Four of these clamp the two safety hooks of a forklift attachment, 2,400 a year. A fitter tightens them from behind and can't get a tool on the front.

From the front, the bolt passes a plate 10.5 mm thick with a slanted slot 17 mm wide, then a hook with a 17 mm round hole. It ends in an M16 nylon-insert nut, 16 high. From the plate's front face to the nut's seat is 21 mm. The bolt must slide along the slot while the hook is being set. In front of the plate there is a recess 51 wide and 14 deep, open below, and forks pass beyond it. The top of the recess runs along the slot, 18 mm from the slot's centre line.

If the forks snag, each bolt sees about 20 kN of tension. Road dirt and rain get everywhere.

The bolt must hold itself against turning, because nobody can reach its head. Below the head is a neck 19 mm across with two flats, 16.2 apart. The flats slide in the 17 mm slot, and the neck's round sides are too wide to turn in it. The neck is 8 mm long, shorter than the plate, so it can't keep the joint from closing.

I turn the bolt from tempered 42CrMo4 bar, mill the flats and black it. The thinnest place is the 13 mm thread relief: 20 kN / 133 mm² is about 150 MPa. The plain round head is 29 mm across and 8 high, inside the recess. Over the slot it still bears on 197 mm², about 100 MPa. The shank is 40 mm long, which brings the thread 3 mm through the nut and its insert.

The model, in FreeCAD:

```python
"""Hook bolt. Flat round head; two flats on its neck ride in the plate's slot and keep it from turning."""

import FreeCAD as App
import Part
from FreeCAD import Vector

BOLT_D = 16
BOLT_L = 40
BOLT_HEAD_D = 29
BOLT_HEAD_H = 8
BOLT_NECK, BOLT_NECK_D, BOLT_FLATS, BOLT_RELIEF_D, BOLT_RELIEF_W = 8, 19, 16.2, 13, 4


def section(points):
    """The half section of a round piece, through points (diameter, z)."""
    corners = [Vector(d / 2, 0, z) for d, z in points]
    return Part.Face(Part.makePolygon(corners + corners[:1]))


def groove(root, rim, middle, width):
    """The section of a square groove between two diameters."""
    return section([(root, middle - width / 2), (rim, middle - width / 2), (rim, middle + width / 2), (root, middle + width / 2)])


BOLT_SHANK = [(BOLT_D - 2, -BOLT_L), (BOLT_D, 1 - BOLT_L), (BOLT_D, -BOLT_NECK), (BOLT_NECK_D, -BOLT_NECK), (BOLT_NECK_D, 0), (BOLT_HEAD_D, 0)]
BOLT_HEAD = [(BOLT_HEAD_D, BOLT_HEAD_H - 2), (BOLT_HEAD_D - 4, BOLT_HEAD_H)]
BOLT_RELIEF = (BOLT_RELIEF_D, -BOLT_NECK - BOLT_RELIEF_W / 2, BOLT_RELIEF_W)

part = section([(0, -BOLT_L), *BOLT_SHANK, *BOLT_HEAD, (0, BOLT_HEAD_H)]).revolve(Vector(0, 0, 0), Vector(0, 0, 1), 360)
relief = groove(BOLT_RELIEF[0], BOLT_NECK_D, *BOLT_RELIEF[1:]).revolve(Vector(0, 0, 0), Vector(0, 0, 1), 360)
part = part.cut(relief)
for y in (-BOLT_HEAD_D / 2, BOLT_FLATS / 2):
    part = part.cut(Part.makeBox(BOLT_HEAD_D, (BOLT_HEAD_D - BOLT_FLATS) / 2, BOLT_NECK, Vector(-BOLT_HEAD_D / 2, y, -BOLT_NECK)))

result = part.removeSplitter()
Part.show(result)
```
